Two ball bearings carry a drive shaft in the neck of a robot's wrist. Something has to keep them apart.

- The bore is 47.02 mm in diameter and 248 mm deep, from its mouth (datum) to a shoulder.
- Both bearings are 30 x 47 x 9 mm. One sits against the shoulder, from 239 to 248. The other sits at the mouth, from 0 to 9, where the next part's flange closes the bore.
- The 30 mm shaft turns at up to 3,000 rpm. Neither it nor the bearings' inner rings may be touched.
- Axial load from the bevel gearing: up to about 450 N.
- It must slide in by hand over the full depth.
- 1,000 a year, in a greased, closed space.

What remains between the bearings is 248 - 2 x 9 = 230 mm, and the sleeve is 0.1 mm shorter, 229.9 mm. It presses on the outer rings only, so it stands still while the shaft turns.

A length of drawn steel tube does this, with only its ends machined. At 46 mm outside it has 0.5 mm of play all round in the bore and slides in easily. The 2 mm wall gives an inside of 42 mm, which is 6 mm clear of the shaft.

The wall's area is π x 44 x 2 = 276 mm², so 450 N makes under 2 MPa and plain S235 is ample. The ends set the length and squareness that the bearings see, and a saw cut, which strays by some 0.2 mm, is too rough for them. The full 230 mm would leave no room for error: a sleeve 0.2 mm too long holds the flange off its face, and a slanting end loads a bearing's outer ring on one side. So the length is 229.9 mm, +0/-0.1, with both ends faced on a lathe, parallel within 0.05 mm. The longest sleeve still fits a bore 247.9 mm deep. At 248 mm the outer rings have 0.1 to 0.2 mm of end play, and up to 0.24 mm more, as each bearing may be up to 0.12 mm narrower than 9 mm. Tumbling takes off the burrs, which could otherwise get into the bearings, and a film of oil prevents rust until assembly.

CAD program (build123d, mm):

```python
"""Neck sleeve. It starts at z = 0, which lies 9 mm inside the bore's mouth; z runs toward the shoulder."""

from math import cos, radians, sin, tan
from typing import NamedTuple
from build123d import *

WAYS = {"+X": (1, 0, 0), "-X": (-1, 0, 0), "+Y": (0, 1, 0), "-Y": (0, -1, 0), "+Z": (0, 0, 1), "-Z": (0, 0, -1)}
PITCH = {3: 0.5, 4: 0.7, 5: 0.8, 6: 1, 8: 1.25, 10: 1.5, 12: 1.75, 16: 2, 20: 2.5}  # ISO 261, coarse
CLEARANCE = {3: 3.4, 4: 4.5, 5: 5.5, 6: 6.6, 8: 9, 10: 11, 12: 13.5, 16: 17.5}  # ISO 273, medium
COUNTERBORE = {4: 8, 5: 10, 6: 11, 8: 15, 10: 18, 12: 20, 16: 26}
LEAD_IN = 0.5
RAMP = 20  # degrees, where an O-ring enters its bore
SNUG = 0.01
CENTRE = (0, 0)


def point(axis, level, spot=CENTRE):
    u, v = spot[:2]
    return Vector({"X": (level, u, v), "Y": (u, level, v), "Z": (u, v, level)}[axis[-1]])


def facing(way, level=0, spot=CENTRE, toward=None):
    """The place at that level and spot whose z points the given way."""
    return Plane(point(way, level, spot), WAYS[toward or ("+Y" if way[1] == "X" else "+X")], WAYS[way]).location


def polar(radius, angle, about=CENTRE):
    return about[0] + radius * cos(radians(angle)), about[1] + radius * sin(radians(angle))


def ring(count, circle, about=CENTRE, start=None):
    """Spots on a bolt circle, half a step off the axes unless a start is given."""
    return [polar(circle / 2, (180 / count if start is None else start) + 360 * k / count, about) for k in range(count)]


def oblong(u0, v0, u1, v1, radius=0):
    return [(u0, v0, radius), (u1, v0, radius), (u1, v1, radius), (u0, v1, radius)]


class Holes(NamedTuple):
    """Like holes in a face that looks the given way. Tapped and clear holes are named by their screw."""
    kind: str  # tapped, clear, plain or reamed
    size: float
    depth: float
    way: str
    level: float
    spots: list
    sink: float = 0  # depth of the counterbore or spot face
    sink_d: float = 0
    fine: float = 0  # pitch of a fine thread
    slant: Location = Location()  # carries a pattern onto a slanted face
    tip: float = 0  # depth of the drill's point in a blind hole

    @property
    def d(self):
        return CLEARANCE[self.size] if self.kind == "clear" else self.size

    @property
    def pitch(self):
        return self.fine or PITCH[self.size]

    @property
    def counterbore(self):
        return self.sink_d or COUNTERBORE[self.size]

    @property
    def drilled(self):
        return self.depth + 3 * self.pitch if self.kind == "tapped" else self.depth

    @property
    def mouths(self):
        return [self.slant * facing(self.way, self.level, spot) for spot in self.spots]

    @property
    def seats(self):
        return [mouth * Pos(0, 0, -self.sink) for mouth in self.mouths]


class Bore(NamedTuple):
    """A stepped bore (diameter, depth), with a chamfer at its mouth, or a ramp of some length for an O-ring."""
    way: str
    level: float
    steps: list
    spot: tuple = CENTRE
    ramp: float = 0

    @property
    def lead_in(self):
        """Its width and its depth."""
        return (self.ramp * tan(radians(RAMP)), self.ramp) if self.ramp else (LEAD_IN, LEAD_IN)

    @property
    def mouth(self):
        return facing(self.way, self.level, self.spot)

    @property
    def floor(self):
        return self.mouth * Pos(0, 0, -self.steps[0][1])


class Reducer(NamedTuple):
    """Levels count from the back of the case's flange toward the output. Bolts are (count, circle, size)."""
    d: float
    pilot: float
    body: float
    hub: float
    rear: float
    flange: float
    front: float
    out: float
    case_bolts: tuple
    hub_bolts: tuple
    sun: float
    crank: float
    sink: float = 0
    through: bool = False
    cap: float = 0
    bearing: tuple = ()  # of an input gear that no motor carries: bore, outside, width
    journals: tuple = ()  # the levels at which these bearings begin

    def level(self, share):
        return round(share * (self.rear + self.out)) - self.rear

    @property
    def case_holes(self):
        count, circle, size = self.case_bolts
        return Holes("clear", size, self.flange, "+Z", self.flange, ring(count, circle), self.sink)

    @property
    def hub_holes(self):
        count, circle, size = self.hub_bolts
        if self.through:
            return Holes("clear", size, self.out - self.level(0.11), "-Z", self.level(0.11), ring(count, circle))
        return Holes("tapped", size, 2 * size - 1, "+Z", self.out, ring(count, circle))


FOREARM = 1182.5
REDUCER_4 = Reducer(236, 204, 204, 180, 30, 66, 68, 78, (16, 222, 8), (12, 146, 10), sun=44, crank=50, sink=42, bearing=(40, 62, 12), journals=(-18,))
BEARINGS = {"6002": (15, 32, 9), "6202": (15, 35, 11), "6006": (30, 55, 13), "6906": (30, 47, 9), "6009": (45, 75, 16), "6815": (75, 95, 10), "6822": (110, 140, 16),
            "22208": (40, 80, 28), "NA4907": (35, 55, 20)}
ARM_FRONT = FOREARM - 400
NECK_FACE = ARM_FRONT - FOREARM + REDUCER_4.out
NECK_BORE = Bore("-X", NECK_FACE, [(47 + 2 * SNUG, 248), (44, 285)])
NECK_SLEEVE = (46, 2)


def sketch(corners, plane=Plane.XY):
    """A polygon whose corners are rounded where they have a radius."""
    turn = sum(a[0] * b[1] - b[0] * a[1] for a, b in zip(corners, [*corners[1:], corners[0]]))
    with BuildSketch(plane) as outline:
        Polygon(*[corner[:2] for corner in corners[::1 if turn > 0 else -1]], align=None)
        for u, v, radius in (corner for corner in corners if corner[2:] > (0,)):
            fillet(outline.vertices().sort_by_distance((u, v, 0))[0], radius)
    return outline.sketch


def turned(profile, axis="Z", spot=CENTRE, mode=Mode.ADD):
    """Revolves a profile about the axis through a spot."""
    place = Plane(facing("+" + axis, 0, spot))
    return revolve(sketch(profile, Plane(place.origin, place.x_dir, -place.y_dir)), Axis(place.origin, place.z_dir), mode=mode)


SLEEVE_LENGTH = NECK_BORE.steps[0][1] - 2 * BEARINGS["6906"][2] - 0.1  # +0/-0.1, both ends faced: the flange must close on its face
bore_d = NECK_SLEEVE[0] - 2 * NECK_SLEEVE[1]
outside = NECK_SLEEVE[0]
width = SLEEVE_LENGTH

with BuildPart() as part:
    turned(oblong(bore_d / 2, 0, outside / 2, width))

result = part.part
```
